Technicians unlock and withdraw a cable plug by pulling this part rearward with two fingers. It acts on a lever bar that tilts.

- Bar: 1.6 mm thick, with a slot 8.8 wide and 1.2 high at its front; the roof of the slot rises to the rear. Datum: the bar's front face, at the slot's centre.
- Ahead of the bar: 2.5 mm free length, 8.7 wide, above a floor 1.2 below the datum.
- The bar tilts back 28° while the pull stays straight.
- Behind it is a room 11.3 wide, then a cable boot that ends 40.7 mm rearward and stands up to 0.3 above the datum. The grip must reach past it, and the part must be able to bend down onto the boot.
- Neighbouring plugs at 14.25 mm pitch.
- Pull 20 N. It must not drop out when pushed forward, and is fitted by hand after all else.
- 0 to 70 °C; 400,000 a year.

A flat strap that snaps into the slot needs no pin. I injection mould it in white PA6, parted in the strap's middle plane and gated at the bead.

The strap is 8.2 x 0.7 mm: thin enough to bend onto the boot, and at 20 N it carries only 20 / 5.7 = 3.5 MPa. Its front end is a round bead of 1.8 mm, too thick for the 1.2 mm slot, which rocks in the slot's mouth as the bar tilts. Two barbs, 9.2 mm across, catch 0.2 mm a side behind the slot. They taper toward the tail, so the strap threads through tail first and then stays.

From the bead's centre, 0.8 mm ahead of the bar, it is 50.5 mm long. At rest it rises 11° to the rear to clear the boot, which puts the end 50.5 x cos 11° - 0.8 - 40.7 = 8.1 mm past the boot. Three ridges 0.2 mm high give grip there. Three shallow round marks, 0.05 deep, are the seats of the ejector pins.

CAD program (CadQuery, mm):

```python
"""Pull tab. A strap with a round bead, which rocks in the mouth of the lever's slot, and two barbs behind the slot.

Origin: the bead's centre, at rest 0.8 ahead of the brief's datum and 0.1 below it. The strap runs toward -x, drawn level; z is up.
"""

import cadquery as cq

TAB_L = 50.5
TAB_W = 8.2
TAB_T = 0.7
TAB_R = 1.2
BEAD_D, NECK_L, BARB_L, BARB_W = 1.8, 3, 4.2, 9.2
RIDGES, RIDGE_PITCH, RIDGE_H = 3, 2.8, 0.2
MARKS, MARK_X, MARK_PITCH, MARK_D, MARK_DEPTH = 3, -22, 16.3, 3, 0.05  # seats of the ejector pins

tab = (
    cq.Workplane("XY")
    .box(TAB_L, TAB_W, TAB_T, centered=(False, True, True))
    .translate((-TAB_L, 0, 0))
    .edges("|Z and <X")
    .fillet(TAB_R)
)

barbs = (
    cq.Workplane("XY", origin=(0, 0, -TAB_T / 2))
    .polyline([
        (-NECK_L, -BARB_W / 2),
        (-NECK_L, BARB_W / 2),
        (-NECK_L - BARB_L, TAB_W / 2),
        (-NECK_L - BARB_L, -TAB_W / 2),
    ])
    .close()
    .extrude(TAB_T)
)
bead = cq.Workplane("XZ").circle(BEAD_D / 2).extrude(TAB_W / 2, both=True)
tab = tab.union(barbs).union(bead)

for i in range(RIDGES):
    ridge = (
        cq.Workplane("XZ", origin=((i + 1) * RIDGE_PITCH - TAB_L, 0, TAB_T / 2))
        .polyline([(TAB_R - RIDGE_PITCH, 0), (0, 0), (-0.1, RIDGE_H)])
        .close()
        .extrude(TAB_W / 2, both=True)
    )
    tab = tab.union(ridge)

marks = (
    cq.Workplane("XY", origin=(MARK_X, 0, TAB_T / 2))
    .rarray(MARK_PITCH, 1, MARKS, 1)
    .circle(MARK_D / 2)
    .extrude(-MARK_DEPTH)
)

result = tab.cut(marks)
```
